A watertight cover round a motor's encoder, taken off whenever the encoder is changed. Datum: foot face z = 0, z away from the motor, y up; angles from x.

- Motor end: spigot Ø74 x 7 with greased O-ring; M4 threads on Ø94 at 30°, 120°, 210°, 300°; seat face Ø128
- Inside: mounting strap Ø72.5 at z = 8; encoder Ø58 up to z = 50; cables
- Top: signal socket, axis at z = 19, seat 54.5 above the motor's axis; body Ø15, 9 deep; flange 26 x 36; M3 screws 19 x 29 apart, the longer way along z
- Rear face z = 67: ring with spigot Ø77.9, entering 2.2; rim gasket Ø98 outside, which passes outside the M3 screws and reaches in to Ø79.6 at 30°, 120°, 210° and 300°; M3 screws on Ø88 at 60°, 150°, 240°, 330°
- IP65, so no screw may open a path inward
- 2,000 a year

Sealing decides the shape. The four M4 foot screws sit in open flutes outside the sealed room, and the room's wall bulges inward round them. Flutes start at z = 16, so an M4 x 25 screw reaches 9 mm into the motor.

I use a gravity die casting in A356, machined at both ends with 1.5 mm of stock. Draft is 0.8° outside and 1.25° inside, so the wall goes from 2.7 mm at the rim to 4.8 mm at the foot. Four inner posts give the rear ring's M3 threads metal, inside the gasket.

A flat pad on top takes the signal socket. It is thick enough for threads 5.5 deep to stay blind.

A greased O-ring holds the foot fast, so two notches, 8 wide and 1.5 deep, let a screwdriver lever it off. They end at radius 49, well outside the 74 mm sealing bore. That bore starts with a 20° lead-in, which spares the O-ring.

CAD program (CadQuery, mm):

```python
"""Encoder housing."""

import math
import cadquery as cq

FRAME = 140
CAST_STOCK = 1.5
DIE_DRAFT = 1.5
MOUTH_L, MOUTH_ANGLE = 2, 20  # lead-in for an O-ring, to ISO 3601-2
SPIGOT_D = 121
SPIGOT_L = 7
CLEARANCE = {3: 3.4, 4: 4.5, 5: 5.5, 6: 6.6}
PITCH = {3: 0.5, 4: 0.7, 5: 0.8, 6: 1, 8: 1.25, 12: 1.75}
CAN_SPIGOT_D = 74
CAN_PCD = 94
CAN_THREAD = 4
CAN_L = 67
CAN_FOOT_D, CAN_D, CAN_DRAFT = 110, 101, 0.8
CAN_ROOM_D, CAN_ROOM_DRAFT, BULGE_D, POST_D = 94, 1.25, 17, 6.5
FLUTE_ANGLE, FLUTE_W, FLUTE_START = 30, 9.5, 16
LEVER_ANGLE, LEVER_W, LEVER_REACH, LEVER_DEPTH = 60, 8, 6, 1.5  # two notches for levering the foot off its O-ring
PAD_W, PAD_TOP, PAD_END = 28, 54.5, 60
FEEDBACK_Z = 19
FEEDBACK_HOLE = 16
FEEDBACK_PITCH = (19, 29)
FEEDBACK_THREAD = 3
FEEDBACK_HOLE_DEPTH, FEEDBACK_DEPTH = 11, 5.5
CARRIER_SPIGOT_D = 78
CARRIER_SPIGOT_L = 3
RIM_PCD = 88
POST_ANGLE = 60
POST_THREAD = 3
POST_DEPTH = 7.5


def polar(radius, angle):
    return radius * math.cos(math.radians(angle)), radius * math.sin(math.radians(angle))


def circle_of(diameter, count, first=0):
    return [polar(diameter / 2, first + k * 360 / count) for k in range(count)]


def corners_of(width, height):
    return [(u * width / 2, v * height / 2) for u, v in ((1, 1), (-1, 1), (-1, -1), (1, -1))]


def lean(length, angle):
    return length * math.tan(math.radians(angle))


CAN_HOLES = circle_of(CAN_PCD, 4, FLUTE_ANGLE)
POST_HOLES = circle_of(RIM_PCD, 4, POST_ANGLE)
FEEDBACK_HOLES = corners_of(*FEEDBACK_PITCH)
MOUTH_FLARE = round(lean(MOUTH_L, MOUTH_ANGLE), 2)
CAN_PAD = cq.Plane(origin=(0, PAD_TOP, FEEDBACK_Z), xDir=(-1, 0, 0), normal=(0, 1, 0))


def turned(*points):
    """A solid turned about the axis from half a section, as (radius, z)."""
    return cq.Workplane("XZ").polyline(points).close().revolve(360, (0, 0, 0), (0, 1, 0))


def drill(body, plane, places, diameter, depth):
    """Plain holes down from a face; threads are drawn at their major diameter."""
    return body.cut(cq.Workplane(plane).pushPoints(places).circle(diameter / 2).extrude(-depth))


def tap(body, plane, places, thread, depth):
    """Blind tapped holes: the thread, and the tap drill's run-out and point below it."""
    core, floor = (thread - PITCH[thread]) / 2, -depth - 3 * PITCH[thread]
    hole = turned((0, 0), (thread / 2, 0), (thread / 2, -depth), (core, -depth), (core, floor), (0, floor - lean(core, 20))).val()
    return body.cut(cq.Workplane(plane).pushPoints(places).eachpoint(lambda loc: hole.moved(loc), True))


def top(z):
    return cq.Plane.XY(origin=(0, 0, z))


SPIGOT_SEAT = [(SPIGOT_D / 2 + MOUTH_FLARE, 0), (SPIGOT_D / 2, MOUTH_L), (SPIGOT_D / 2, SPIGOT_L + 1)]


def cast_encoder_housing():
    stock, end = CAST_STOCK, CAN_L + CAST_STOCK
    foot = cq.Workplane(top(-stock)).circle(CAN_FOOT_D / 2).extrude(SPIGOT_L + stock, taper=DIE_DRAFT)
    wall = cq.Workplane(top(SPIGOT_L)).circle(CAN_D / 2).extrude(end - SPIGOT_L, taper=CAN_DRAFT)
    # pad for the feedback socket
    pad_from, pad_to = CAN_D / 2 - 10, PAD_TOP + stock + 1
    pad = (
        cq.Workplane(top(-stock))
        .center(0, (pad_from + pad_to) / 2)
        .rect(PAD_W, pad_to - pad_from)
        .extrude(PAD_END + stock, taper=CAN_DRAFT)
    )
    # the room, which goes round the flutes and the posts
    room = (
        cq.Sketch()
        .circle(CAN_ROOM_D / 2)
        .push(CAN_HOLES)
        .circle(BULGE_D / 2, mode="s")
        .reset()
        .parray(RIM_PCD / 2 + 5, POST_ANGLE, 360, 4)
        .slot(10, POST_D, mode="s")
        .reset()
        .clean()
        .vertices()
        .filter(lambda v: math.hypot(v.X, v.Y) > CAN_ROOM_D / 2 - 1e-6 and abs(v.Y) > 1)
        .fillet(2.5)
        .reset()
    )
    can = (
        foot.union(wall)
        .union(pad)
        .cut(cq.Workplane(top(end)).placeSketch(room).extrude(SPIGOT_L - end, taper=CAN_ROOM_DRAFT))
        .faces(cq.selectors.NearestToPointSelector((0, 0, SPIGOT_L)))
        .edges()
        .fillet(1)
    )
    bore = cq.Workplane(top(SPIGOT_L)).circle(CAN_SPIGOT_D / 2 - stock).extrude(-SPIGOT_L - stock, taper=DIE_DRAFT)
    # flutes for the screws that hold the foot
    flutes = (
        cq.Workplane(top(end))
        .polarArray(CAN_PCD / 2 + 5, FLUTE_ANGLE, 360, 4)
        .slot2D(10 + FLUTE_W, FLUTE_W)
        .extrude(FLUTE_START - end, taper=CAN_DRAFT)
    )
    return can.cut(bore).cut(flutes)


SEAT_R = CARRIER_SPIGOT_D / 2
CAN_FOOT_SEAT = [(r + (CAN_SPIGOT_D - SPIGOT_D) / 2, z) for r, z in SPIGOT_SEAT]
LID_SEAT = [(SEAT_R + 0.3, 0), (SEAT_R, 0.3), (SEAT_R, CARRIER_SPIGOT_L)]
CAN_RIM_SEAT = [(r, CAN_L - z) for r, z in LID_SEAT]

can = (
    cast_encoder_housing()
    .cut(turned((0, -5), (FRAME, -5), (FRAME, 0), *CAN_FOOT_SEAT, (0, SPIGOT_L + 1)))
    .cut(turned((0, CAN_L + 5), (FRAME, CAN_L + 5), (FRAME, CAN_L), *CAN_RIM_SEAT, (0, CAN_L - CARRIER_SPIGOT_L)))
    .cut(cq.Workplane(CAN_PAD).rect(2 * FRAME, 2 * FRAME).extrude(5))
    .cut(
        cq.Workplane("XY")
        .polarArray(CAN_FOOT_D / 2, LEVER_ANGLE, 360, 2)
        .slot2D(2 * LEVER_REACH, LEVER_W)
        .extrude(LEVER_DEPTH)
    )
)
can = drill(can, top(FLUTE_START), CAN_HOLES, CLEARANCE[CAN_THREAD], FLUTE_START)
can = tap(can, top(CAN_L), POST_HOLES, POST_THREAD, POST_DEPTH)
can = drill(can, CAN_PAD, [(0, 0)], FEEDBACK_HOLE, FEEDBACK_HOLE_DEPTH)
can = tap(can, CAN_PAD, FEEDBACK_HOLES, FEEDBACK_THREAD, FEEDBACK_DEPTH)

result = can
```
